Job: seal the upright edges of two outdoor cabinet doors against driving rain and dust. Each cabinet has three such seals, so 900 a year.

The gasket is fixed to the door's flat inner face. With the door shut, a flat steel lip faces it at a distance of 8 mm. At the two hinge sides the lip is 18 mm wide; at the third place, where the doors meet, it is 14 mm wide. The lips run between a sill and a head 1,210 mm apart, and there the level gaskets of the door cross the ends.

At the hinge sides, steel hinge arms 3 mm thick lie on the door and pass under the gasket, which leaves only 5 mm there. The doors are closed by hand, so the seal must be soft. Expect -10 to 35 °C and years in the open.

A squeeze of about a third seals without making the door hard to shut, so over an 8 mm gap the profile is 12 mm high. It is 18 mm wide, as wide as the hinge-side lips, which also gives a broad face for the glue. The two free corners have a 4 mm radius.

Closed-cell EPDM foam takes weather and does not soak up water. It has to be soft for another reason: over the hinge arms it is pressed to 5 mm, a squeeze of 58%. The foam will take a set there first, and that is the place to inspect.

The section is the same all along, so it is an extruded profile, cut square to 1,210 mm. The ends butt against the level gaskets. One length serves all three places.

The part in OpenSCAD (millimetres):

```openscad
// Upright gasket.

$fn = 96;

SILL_Z = 135;
HEAD_Z = 1345;
LIP_W = 18;
GASKET_H = 12;  // squeezed by a third
r = 4;

length = HEAD_Z - SILL_Z;

// The cross-section, with its two top corners rounded.
module outline() {
    hull() {
        translate([-LIP_W / 2, 0])
            square([LIP_W, GASKET_H - r]);
        for (side = [-1, 1])
            translate([side * (LIP_W / 2 - r), GASKET_H - r])
                circle(r);
    }
}

rotate([90, 0, 90])
    linear_extrude(height = length, center = true)
        outline();
```
